- Swings ten live contact fingers through 18.4° in one breaker pole, 690 V, and screens its drive slot from arc gas. 12,000 a year.
- Datum: swing axis, contacts closed; y forward, z up, x from the pole's middle.
- Casing: chamber ±50.5 wide; 14.2 mm bearing holes reach x ±55.7, split at y 0.
- Fingers: 6 mm thick, pitch 8.2, on an 8 mm pin at y −9, z 60. Once open, a stop must limit their tips' advance to 2.5 mm. Their tails end at z 32, with the front face at y 0; braids out to x ±39.8 rise to them from below.
- Springs: one per finger, 7 mm outside, 5 mm inside, 39 N, front end at y 19, z 79.
- Drive link: 8 mm thick at x 0, 8 mm pin at y 31, z 68.
- Fixed gas seals: arcs about the axis, a roof of radius 103.6 and a shelf of radius 57.
- Fault peak: 5.1 kN forward on the finger pin (10 kN × 47/114 × 23.5/19), estimated.

The carrier must insulate, stand beside an arc and hold many small features in place. BMC, a glass-filled polyester, does all three and is compression-moulded in one piece, parted through the trunnions.

It is a cup, open toward the contacts, on two legs. Its 4 mm front wall has a peg for each spring. The lower rim is the stop for the fingers' tails.

The finger pin decides the inside. Carried only at its ends, it would see 5.1 kN × 82 mm / 8 over 50 mm³, about 1,040 MPa. Fins between the fingers, 2.2 mm thick at the root, support it all along and also keep the fingers apart.

Outside, the top edge and a skirt of 56 mm radius pass the casing's roof and shelf with about 1 mm. Being arcs about the pivot, these gaps stay the same over the whole swing, so little gas reaches the slot.

Two lugs straddle the link. Both pin holes are drilled and reamed in one jig.

The model, in build123d:

```python
"""Contact carrier. A cup on two legs that keeps the gas off the springs and the link; its lower rim is the fingers' stop ledge, and fins between them carry their pin.

Drawn with the contacts closed, in the breaker's coordinates: the swing axis lies at y 150, z 132.
"""

from contextlib import contextmanager
from math import atan, atan2, cos, degrees, dist, radians, sin
from build123d import *

def polar(centre, r, angle):
    return centre[0] + r * cos(radians(angle)), centre[1] + r * sin(radians(angle))


def bearing(start, end):
    return degrees(atan2(end[1] - start[1], end[0] - start[0]))


def swung(point, centre, angle):
    return polar(centre, dist(centre, point), bearing(centre, point) + angle)


def row(count, pitch, middle=0):
    return [middle + pitch * (k - (count - 1) / 2) for k in range(count)]


def about(centre, wide, high):
    return centre[0] - wide / 2, centre[0] + wide / 2, centre[1] - high / 2, centre[1] + high / 2


def inset(box, by):
    return box[0] + by, box[1] - by, box[2] + by, box[3] - by


PLAY = 0.2
DRAFT = 0.6
UPPER_Z = 211
SPLIT = 150
CASE_FRONT = 225
CHAMBER = 50.5
CARRIER_PIVOT, FINGER_PIVOT, CARRIER_PIN = (SPLIT, 132), (141, 192), (181, 200)  # a finger's tail is longer than its head, so a fault current presses its tip on
CARRIER_HALF, CARRIER_WALL, CARRIER_RIM, CARRIER_LUG, TRUNNION_D, TRUNNION_END = 49, 8, 6, 12, 14, 55.5
CARRIER_BACK, CARRIER_FACE, CARRIER_TOP, SKIRT_R = 169, 173, 232, 56
FINGER_COUNT, FINGER_PITCH, FIN_T, FIN_H = 10, 8.2, 2.2, 16  # a finger has 0.34 of play between the fins at its back
FINGERS, FINS = row(FINGER_COUNT, FINGER_PITCH), row(FINGER_COUNT + 1, FINGER_PITCH)
FINGER_PIN_D = 8
CARRIER_PIN_D = 8
FINGER_TAIL = (139, 164)
BRAID_T = 22
WIPE = 2.5
FINGER_BACK = FINGER_TAIL[0] + BRAID_T / 2
ROCK = degrees(atan(WIPE / (UPPER_Z - FINGER_PIVOT[1])))
HEEL = swung((FINGER_BACK, 167.3), FINGER_PIVOT, ROCK)
CONTACT_SPRING_D = 7
CONTACT_WIRE = 1
CHUTE_Z = (248, 345)
LEVER_T = 8
LINK_PLAY = 0.25
INNER_S = LEVER_T / 2 + LINK_PLAY
ADD = Mode.ADD
CUT = Mode.SUBTRACT
PLANES = {"x": Plane.YZ, "y": Plane.XZ, "z": Plane.XY}


def panel(*boxes, r=0, mode=ADD):
    for u0, u1, v0, v1 in boxes:
        with Locations(((u0 + u1) / 2, (v0 + v1) / 2)):
            if r:
                RectangleRounded(abs(u1 - u0), abs(v1 - v0), r, mode=mode)
            else:
                Rectangle(abs(u1 - u0), abs(v1 - v0), mode=mode)


def discs(d, *centres, mode=ADD):
    with Locations(*centres):
        Circle(d / 2, mode=mode)


def holes(d, *centres):
    discs(d, *centres, mode=CUT)


@contextmanager
def extruded(axis, start, end, draft=0, mode=ADD, nose=0):
    """Extrudes the sketch drawn inside it along an axis; with draft it narrows toward the end, whose edges the nose radius rounds."""
    with BuildSketch() as profile:
        yield
    normal = -1 if axis == "y" else 1
    solids = extrude(profile.sketch, abs(end - start), dir=(0, 0, 1), taper=draft, mode=Mode.PRIVATE).solids()
    if nose:
        solids = [solid.fillet(nose, solid.edges().group_by(Axis.Z)[-1]) for solid in solids]
    form = Compound(solids)
    add(PLANES[axis].offset(normal * start) * (form if normal * (end - start) > 0 else form.mirror(Plane.XY)), mode=mode)


def pad(axis, start, end, *boxes, r=0, draft=0, mode=ADD, nose=0):
    with extruded(axis, start, end, draft, mode, nose):
        panel(*boxes, r=r)


def pocket(axis, start, end, *boxes, r=0, draft=0, nose=0):
    pad(axis, start, end, *boxes, r=r, draft=draft, mode=CUT, nose=nose)


def bosses(axis, start, end, d, *centres, draft=0, mode=ADD):
    with extruded(axis, start, end, draft, mode):
        discs(d, *centres or [(0, 0)])


def bores(axis, start, end, d, *centres, draft=0):
    bosses(axis, start, end, d, *centres, draft=draft, mode=CUT)


drilled = True

cup, inner, (y, z) = (-CARRIER_HALF, CARRIER_HALF, HEEL[1], CARRIER_TOP), CARRIER_HALF - CARRIER_WALL, FINGER_PIVOT
sides = [(side * inner, side * CARRIER_HALF) for side in (-1, 1)]
with BuildPart() as carrier:
    pad("y", SPLIT, SPLIT + SKIRT_R, cup, draft=DRAFT)
    with extruded("x", -CHAMBER, CHAMBER, mode=CUT):  # leaves the skirt
        panel((CARRIER_FACE, CASE_FRONT, CARRIER_PIVOT[1], CHUTE_Z[0]))
        holes(2 * SKIRT_R, CARRIER_PIVOT)
    pocket("y", SPLIT, CARRIER_BACK, (-inner, inner, *inset(cup, CARRIER_RIM)[2:]), draft=DRAFT)
    pocket("y", SPLIT, HEEL[0], (-inner, inner, CARRIER_PIVOT[1], z), draft=DRAFT)
    bosses("y", CARRIER_BACK, CARRIER_BACK - 3, CONTACT_SPRING_D - 2 * CONTACT_WIRE - PLAY, *[(x, UPPER_Z) for x in FINGERS], draft=10)
    fins, end = [about((x, z), FIN_T, FIN_H) for x in FINS[1:-1]], FINS[-1] - FIN_T / 2
    pad("y", CARRIER_BACK, y - FIN_H / 2, *fins, *[(side * end, side * (inner + 2), *fins[0][2:]) for side in (-1, 1)], draft=DRAFT)
    pad("y", SPLIT, y - 10, *[(*x, HEEL[1], z + 14) for x in sides], draft=DRAFT)
    for way in (-1, 1):
        pad("y", SPLIT, SPLIT + way * 9, *[(*x, CARRIER_PIVOT[1] - 9, z) for x in sides], draft=DRAFT)
        bosses("x", way * (CARRIER_HALF - 1), way * TRUNNION_END, TRUNNION_D, CARRIER_PIVOT)
        pad("y", CARRIER_FACE, CARRIER_PIN[0] + 9, (way * INNER_S, way * CARRIER_LUG, CARRIER_PIN[1] - 12, CARRIER_PIN[1] + 12), draft=DRAFT)
    pad("y", CARRIER_FACE, CARRIER_FACE + 4, about((0, CARRIER_PIN[1] + 14), 2 * CARRIER_HALF - 4, 5), draft=DRAFT)  # a rib
    if drilled:
        bores("x", -CARRIER_HALF, CARRIER_HALF, FINGER_PIN_D, FINGER_PIVOT)
        bores("x", -CARRIER_LUG, CARRIER_LUG, CARRIER_PIN_D, CARRIER_PIN)

result = carrier.part
```
